A robot places O-rings over six upright pins on its table. Design the base that holds the pins.
- The pins are bought: hardened, 2.02 mm thick and 55 mm long, with a head 4 mm wide and 2 mm high at the lower end.
- They stand in three columns and two rows, 30 mm apart both ways, and at least 45 mm clear.
- The stripping tool can drag a ring upward with 33 N. No pin may come out.
- The table has T-slots at 30 mm pitch with M6 nuts. The base stands on it, fixed in the slot midway between the two rows. One row stands over a joint between two of the table's profiles, where their chamfers leave a groove 3 mm wide and 1.5 mm deep.
- The robot's points are taught once, so the base must not creep.
- Room on the table: 120 x 100 mm.
- 2,000 a year.

Pin length less the clear height leaves up to 10 mm for the base. I take 8 mm, so the pins stand 47 mm clear.

Each pin goes up from below into a hole reamed to 2.03 mm, 0.01 mm over its size. A press fit in a 2 mm hole would be too tight: the shank is 2.02 mm thick all along, so 53 mm of it would have to be pressed through. The aluminium yields round the hole at 276 / √3 = 159 MPa, so with a friction of 0.15 the push would be at least 159 x π x 2.02 x 6 x 0.15 = 0.9 kN, and a pin with 47 mm still free can buckle from 0.7 kN. In holes of 2.03 mm the pins slide in with a drop of retaining compound, and 0.01 mm of play lets a tip lean by 0.08 mm at most. A counterbore 4.5 mm wide and 2 mm deep takes its head, and 6 mm of hole, three diameters, hold it upright. On the table the head is caught between base and top, so neither an upward drag nor a push from above can move the pin. In the row over the table's joint, the 4 mm heads span the 3 mm groove and bear on only 0.5 mm at either side, which still stops them.

Two M6 countersunk screws, 82 mm apart in the one slot, clamp the plate flush and keep the taught points. They set the length: 100 mm leaves 2.3 mm outside each countersink. The width is 84 mm.

The plate is 6061, milled and reamed so that the pins' spacing comes from one machine, and then painted with the pins' holes plugged, as paint would fill their play.

The model, in CadQuery:

```python
"""Fixture plate."""

import cadquery as cq

FIXTURE_SIZE = (100, 84, 8)
FIXTURE_PITCH = 30
FIXTURE_SCREW_X = 41
FIXTURE_HEAD = (4, 2)  # of a pin, caught between the plate and the top
FIXTURE_HOLE = 2.03  # the pins, 2.02 thick, slide in with retaining compound
CLEAR = {2.5: 2.9, 3: 3.4, 4: 4.5, 5: 5.5, 6: 6.6, 8: 9}

FIXTURE_PINS = [(x * FIXTURE_PITCH, y * FIXTURE_PITCH) for x in (-1, 0, 1) for y in (-0.5, 0.5)]
FIXTURE_SCREWS = [(side * FIXTURE_SCREW_X, 0) for side in (-1, 1)]  # keep the taught places

plate = (
    cq.Workplane("XY")
    .box(*FIXTURE_SIZE, centered=(True, True, False))
    .edges("|Z")
    .fillet(2)
    .faces("<Z")
    .workplane(origin=(0, 0, 0))
    .pushPoints(FIXTURE_PINS)
    .cboreHole(FIXTURE_HOLE, FIXTURE_HEAD[0] + 0.5, FIXTURE_HEAD[1])
    .faces(">Z")
    .workplane(origin=(0, 0, 0))
    .pushPoints(FIXTURE_SCREWS)
    .cskHole(CLEAR[6], 13.44, 90)
)

result = plate
```
